Thin circuit boards sag when parts are pressed on, so we prop them from below. Design the prop.

It stands on a flat steel table, 8 mm thick. The table rises 20 mm to clamp a board between two edge blades and the guides above them. The blades' top edges lie 96 mm above the table, and the prop must touch the board at that same level. With the table down, boards slide past 110 mm above it.

The operator moves props by hand for every new board, without tools, and sets them between parts already soldered underneath. At worst one prop takes the whole clamping force of 175 N. The table moves at 200 mm/s. We need 450 a year.

The prop has to shift by hand yet stay put on a moving table, so it stands on a magnet. The foot is 24 mm across with a 12.02 mm pocket, 3 mm deep, for a 12 x 3 magnet that ends flush.

The height is 96 mm, level with the blades. With the table down, that leaves 14 mm under a passing board.

Above the 24 mm foot, which is also the grip, the body narrows to 16 mm. The last 36 mm taper to a 3 mm tip that fits between soldered parts. If one prop takes all 175 N, the tip sees 175/7.07 = 25 MPa, far below what 6061 aluminium bears. The shape is round throughout, so it is turned from bar, foot first.

The model, in CadQuery:

```python
"""Support pin."""

import cadquery as cq

RAIL_Z = (830, 921)
LIFT = 20
TABLE_Z = (797, 805)


def turned(profile):
    """Revolves corners (diameter, z) about z."""
    return (
        cq.Workplane("XZ")
        .polyline([(d / 2, z) for d, z in profile])
        .close()
        .revolve(360, (0, 0, 0), (0, 1, 0))
    )


BLADE_TOP = RAIL_Z[1] - LIFT  # at the end of the stroke it meets the guide, so that the thinnest board is squeezed

high = BLADE_TOP - TABLE_Z[1]
pin = turned([(0, 3), (12.02, 3), (12.02, 0), (24, 0), (24, 24), (16, 28), (16, high - 36), (3, high), (0, high)])

result = pin
```
